- **What it does:** takes one handwritten line for each of 25 slides, and is read from the inside of a box lid laid beside the box.
- **Where it sits:** fixed to the lid's flat ceiling. The flat measures 81.7 x 134.7 mm and is bounded by an R0.5 rounding on all sides.
- **What is below it:** with the lid shut, glass edges stand 1.3 mm under the ceiling. About 1 mm of that must stay free.
- **Loads:** a pen or pencil at 1 to 3 N, backed by the ceiling; now and then a light touch from a slide if the box is turned over.
- **Surroundings:** indoors and in transit, -20 to 60 °C, dry; never wiped wet.
- **Made per year:** 100,000, each with printed lines and a heading.

Handwriting in pen or pencil wants an uncoated surface, so this is plain white card, printed and then cut on a steel-rule die.

The room above the glass is 1.3 mm and 1 mm must stay free, which leaves 0.3 mm for the card. That is enough, because the ceiling backs it while someone writes. The tape behind it must be thin: at 0.1 mm it leaves 1.3 - 0.3 - 0.1 = 0.9 mm free, which is still about 1 mm.

The outline is 79.6 x 132.6 mm, 1.05 mm a side inside the flat. A card that filled the flat to 0.05 mm a side would ride up on the rounding and lift at its edges: a steel-rule die cuts to about ±0.25 mm, the card is placed by hand, and at -20 °C the polystyrene lid is some 0.4 mm shorter than at 20 °C. Die and cold together take up to 0.25 + 0.2 = 0.45 mm a side, which leaves 0.6 mm for the hand. The length matters for the lines: 25 at 5 mm take 125 mm and leave 7.6 mm for the heading. The corners are R0.5. There are no holes or tabs, since tape on the back holds it.

CAD program (CadQuery, mm):

```python
"""Index card."""

import cadquery as cq

CARD_L, CARD_W = 132.6, 79.6  # 1.05 a side inside the ceiling's flat, clear of its rounding
CARD_T = 0.3
DIE_CORNER = 0.5

result = (
    cq.Workplane("XY")
    .rect(CARD_W, CARD_L)
    .extrude(CARD_T)
    .edges("|Z")
    .fillet(DIE_CORNER)
)
```
